This gear ends a pool cleaner's drive shaft. It turns a sweeping disc below and offers a clutch its forward drive. Distances run along the shaft from the point where the two gears' axes cross at 90°.

- Mating gear: module 2, 24 teeth, ratio 1:1.
- Drive shaft: 8 mm hexagon, coming from the far side and ending at 27.
- Bearing: 15.3 mm bore in glass-filled PBT, from 26.8 to 38.8.
- Second shaft, on the same line: a 7.5 mm round pilot from 18.7 to 25.7 that needs support. It sometimes turns the other way.
- Clutch: three bars between radii 10 and 13.5. Their tips are 18° wide and their flanks lean 22°. They end at 15.4 when engaged and at 7.4 when released.

It makes 60 rpm, wet and ungreased. Worst torque is 2.8 N m, through clutch or teeth. 30,000 a year.

Four jobs on one axis suit a single acetal moulding, which runs wet against the PBT bearing without grease.

The 45° teeth face the crossing point. Three dogs stand 7 mm up from the front face, with their tips at 12. The clutch therefore bites 3.4 mm when engaged and clears by 4.6 mm when released. The dogs copy the bars' leaning flanks, so they part under load.

At 2.8 N m each dog carries 2800/(3 x 11.75) = 79 N, about 5.3 mm above its root. The root is 7.4 by 3.5 mm, which gives 79 x 5.3 x 6/(3.5 x 7.4²) = 13 MPa.

Behind the teeth a collar stops 0.3 mm short of the bearing, and a 15 mm journal fills its length. The bore is a hexagon socket from the back, 8.15 mm across flats at its 5 mm land. From the front a 7.8 mm round hole steadies the second shaft. Two core pins meet between them.

The model, in build123d:

```python
"""Forward gear. Ends the drive shaft, drives the right disc, and offers its dogs to the clutch."""

import math
from functools import cache
from build123d import *

DRAFT, PIN_DRAFT = 0.6, 0.55  # degrees: of walls, and of core pins and fits
PLAY = 0.3  # running fits, on the diameter, and end play
SIDES = (1, -1)  # left, right
TYRE_R = 87
AXLE_Z = TYRE_R
SHAFT = (0, AXLE_Z)  # y, z
HEX, HEX_FIT, HEX_LAND, JOURNAL = 8, 0.15, 5, 15
BRACKET_W = 12
MITRE_MODULE, MITRE_TEETH = 2, 24
MITRE_FACE, MITRE_BACK, MITRE_THRUST, MITRE_R = 19, 26, 26.5, 25.3  # from the cones' apex
PILOT_D, PILOT_L = 7.5, 8
DOG_R, DOG_ANGLE, DOG_H, DOGS = (10, 13.5), 36, 7, 3
DOG_TIP, DOG_FLANK = 18, 22  # degrees: a tip's width, and the lean of the flanks, which offsets their friction so that they part under load
CLUTCH_TRAVEL = 8
CLUTCH_HALF = 11.4
DOG_BITE = CLUTCH_TRAVEL / 2 + CLUTCH_HALF + DOG_H - MITRE_FACE
SMALL_TEETH = 12
TIMER_MODULE, TAKE_OFF_TEETH, TIMER_TEETH = 1, 20, 54
TIMER_ANGLES = (135, 155, 268)  # from each axis to the next
CUT, KEEP = Mode.SUBTRACT, Mode.INTERSECT


def tan(degrees):
    return math.tan(math.radians(degrees))


def polar(radius, degrees, centre=(0, 0)):
    return (centre[0] + radius * math.cos(math.radians(degrees)), centre[1] + radius * math.sin(math.radians(degrees)))


def hexagon(flats):
    return [polar(flats / math.sqrt(3), 60 * k) for k in range(6)]


def wedge(angle, turn=0, centre=(0, 0)):
    return [centre, *(polar(30, turn + hand * angle / 2, centre) for hand in SIDES)]


def outline(corners, inset=0, taper=0):
    """A closed wire through corners (u, v, radius), moved inward by inset. Its radii bear a further inset of taper."""
    points = [Vector(*c[:2]) for c in corners]
    hand = math.copysign(1, sum(p.cross(q).Z for p, q in zip(points, points[1:] + points[:1])))
    rounds = []
    for k, (corner, point) in enumerate(zip(corners, points)):
        a, b = (point - points[k - 1]).normalized(), (points[(k + 1) % len(points)] - point).normalized()
        point = point + Vector(-a.Y - b.Y, a.X + b.X) * (hand * inset / (1 + a.dot(b)))
        if len(corner) < 3 or not corner[2]:
            rounds.append([point])
            continue
        turn = math.atan2(a.cross(b).Z, a.dot(b))
        convex = math.copysign(1, turn * hand)
        radius = max(corner[2] - inset * convex, 0.3 + max(taper * convex, 0))
        reach = radius * math.tan(abs(turn) / 2)
        rounds.append([point - a * reach, point + (b - a).normalized() * radius * (1 / math.cos(turn / 2) - 1), point + b * reach])
    edges = []
    for k, (this, following) in enumerate(zip(rounds, rounds[1:] + rounds[:1])):
        assert (following[0] - this[-1]).dot(points[(k + 1) % len(points)] - points[k]) > 0, f"no room for the radius at {corners[k]}"
        if len(this) == 3:
            edges.append(Edge.make_three_point_arc(*this))
        edges.append(Edge.make_line(this[-1], following[0]))
    return Wire(edges)


def station(along, w):
    """The sketch plane at w along an axis. Its u and v are y, z along "x"; x, z along "y"; x, y along "z"."""
    return {"x": Plane.YZ.offset(w), "y": Plane.XZ.offset(-w), "z": Plane.XY.offset(w)}[along]


def sketch(corners, w=0, along="z", inset=0, taper=0):
    return station(along, w) * Face(outline(corners, inset, taper))


class Pad(BasePartObject):
    """An outline extruded from start to end. It narrows toward end by the draft, or widens if that is negative."""

    def __init__(self, corners, start, end, draft=DRAFT, inset=0, along="z", mode=Mode.ADD):
        base = sketch(corners, start, along, inset, abs(end - start) * tan(draft))
        way = station(along, end).origin - station(along, start).origin
        solid = Solid.extrude(base, way)
        if draft:
            walls = [f for f in solid.faces() if abs(f.normal_at().dot(way.normalized())) < 0.5]
            solid = solid.draft(walls, Plane(station(along, start).origin, z_dir=way), draft)
        super().__init__(solid, mode=mode)


class Turned(BasePartObject):
    """A profile of (radius, w) revolved about the axis through each point of at."""

    def __init__(self, profile, at=((0, 0),), along="z", mode=Mode.ADD):
        section = [(c[0], -c[1] if along == "y" else c[1], *c[2:]) for c in profile]
        solid = Solid.revolve(sketch(section, 0, "y"), 360, Axis.Z)
        super().__init__(Compound([station(along, 0).location * Pos(*point[:2]) * solid for point in at]), mode=mode)


class Boss(Turned):
    """A round boss, or with mode=CUT a cored hole: d across at start, narrowing toward end by the draft."""

    def __init__(self, d, start, end, at=((0, 0),), draft=DRAFT, along="z", mode=Mode.ADD):
        super().__init__([(0, start), (d / 2, start), (d / 2 - abs(end - start) * tan(draft), end), (0, end)], at, along, mode)


PRESSURE = math.radians(20)


def flank(module, teeth, shift, lash, tip, root):
    """Radius and half angle along a tooth's involute flank, from root to tip."""
    pitch = module * teeth / 2
    base, low, high = pitch * math.cos(PRESSURE), pitch + module * (shift - root), pitch + module * (shift + tip)
    involute = lambda angle: math.tan(angle) - angle
    half = (module * (math.pi / 2 + 2 * shift * math.tan(PRESSURE)) - lash) / (2 * pitch) + involute(PRESSURE)
    first = max(base, low)
    points = [(r, math.degrees(half - involute(math.acos(base / r)))) for r in (first, first + 0.45 * (high - first), high)]
    return [(low, points[0][1]), *points] if low < base - 0.15 else points


def toothed(points, teeth):
    """The outline of a gear from one flank; a tooth lies on +x."""
    edges = []
    for k in range(teeth):
        up, down, following = ([polar(r, 360 * n / teeth + hand * a) for r, a in points] for n, hand in ((k, -1), (k, 1), (k + 1, -1)))
        for side in (up, down):
            edges.append(Edge.make_three_point_arc(*side[-3:]))
            edges += [Edge.make_line(*side[:2])] if len(side) > 3 else []
        edges += [Edge.make_line(up[-1], down[-1]), Edge.make_line(down[0], following[0])]
    return Face(Wire(edges))


@cache
def mitre_teeth():
    """Straight bevel teeth at 45 degrees, with the cones' apex at the origin and the gear below it."""
    lean, back = math.sqrt(0.5), MITRE_MODULE * MITRE_TEETH
    points = [(r * lean / (back - r * lean), a / lean) for r, a in flank(MITRE_MODULE, MITRE_TEETH / lean, 0, 0.12 * MITRE_MODULE, 1, 1.25)]
    with BuildPart() as gear:
        loft([Pos(0, 0, -depth) * toothed([(r * depth, a) for r, a in points], MITRE_TEETH) for depth in (MITRE_BACK + 1, 15)], ruled=True)
        blank = [
            (0, -MITRE_FACE), (16, -MITRE_FACE), (19.3, -15.7), (MITRE_R - 0.2, -19), (MITRE_R, -MITRE_BACK), (18.5, -MITRE_BACK),
            (15, -MITRE_FACE - 3.3), (0, -MITRE_FACE - 3.3),
        ]
        Turned(blank, mode=KEEP)
    return gear.part


TIMER = [polar(TIMER_MODULE * (TAKE_OFF_TEETH + TIMER_TEETH) / 2, TIMER_ANGLES[0], SHAFT)]
for angle in TIMER_ANGLES[1:]:
    TIMER.append(polar(TIMER_MODULE * (SMALL_TEETH + TIMER_TEETH) / 2, angle, TIMER[-1]))


class Hexagon(BasePartObject):
    """A cored socket for the hexagon bar, or a spigot like it: a parallel land at end, and a drafted lead-in from start."""

    def __init__(self, start, end, fit=HEX_FIT, draft=-DRAFT, mode=CUT):
        land = end + math.copysign(HEX_LAND, start - end)
        super().__init__(Pad(hexagon(HEX + fit), end, land, 0, mode=Mode.PRIVATE) + Pad(hexagon(HEX + fit), land, start, draft, mode=Mode.PRIVATE), mode=mode)


def dog_width(depth):
    """In degrees, so far from the tip."""
    return DOG_TIP + 2 * math.degrees(depth * tan(DOG_FLANK) / (sum(DOG_R) / 2))


class Dogs(BasePartObject):
    """Dogs that point from start to end, with helical flanks at their tips; or plain lugs."""

    def __init__(self, start, end, turn=0, radii=DOG_R, angle=DOG_ANGLE, tapered=True, mode=Mode.ADD):
        (inner, outer), lean = radii, abs(end - start) * tan(DRAFT)
        dog = Turned([(inner, start), (outer, start), (outer - lean, end), (inner + lean, end)], mode=Mode.PRIVATE)
        dog &= Pad(wedge(angle), start, end, mode=Mode.PRIVATE)
        if tapered:
            dog &= Solid.make_loft([sketch(wedge(dog_width(abs(end - z))), z).outer_wire() for z in (start, end)], ruled=True)
        super().__init__(Compound([Rot(0, 0, turn + 360 * k / DOGS) * dog.solid() for k in range(DOGS)]), mode=mode)


def mitre_hub(end):
    """Thrust collar and journal behind a mitre gear."""
    Turned([
        (0, -MITRE_FACE - 1), (8.8, -MITRE_FACE - 1), (8.7, -MITRE_THRUST), (JOURNAL / 2 + 0.01, -MITRE_THRUST),
        (JOURNAL / 2 - (end - MITRE_THRUST) * tan(PIN_DRAFT), -end + 0.5), (JOURNAL / 2 - 0.5 - (end - MITRE_THRUST) * tan(PIN_DRAFT), -end),
        (0, -end),
    ])


end = MITRE_THRUST + BRACKET_W + PLAY
with BuildPart() as gear:
    add(mitre_teeth())
    mitre_hub(end)
    Dogs(-MITRE_FACE, -MITRE_FACE + DOG_H, 180 / DOGS - dog_width(DOG_BITE / 2) - 0.5)
    Hexagon(-end, -MITRE_FACE - PILOT_L)
    Boss(PILOT_D + PLAY, -MITRE_FACE - PILOT_L, -MITRE_FACE, draft=-DRAFT, mode=CUT)

result = gear.part
```
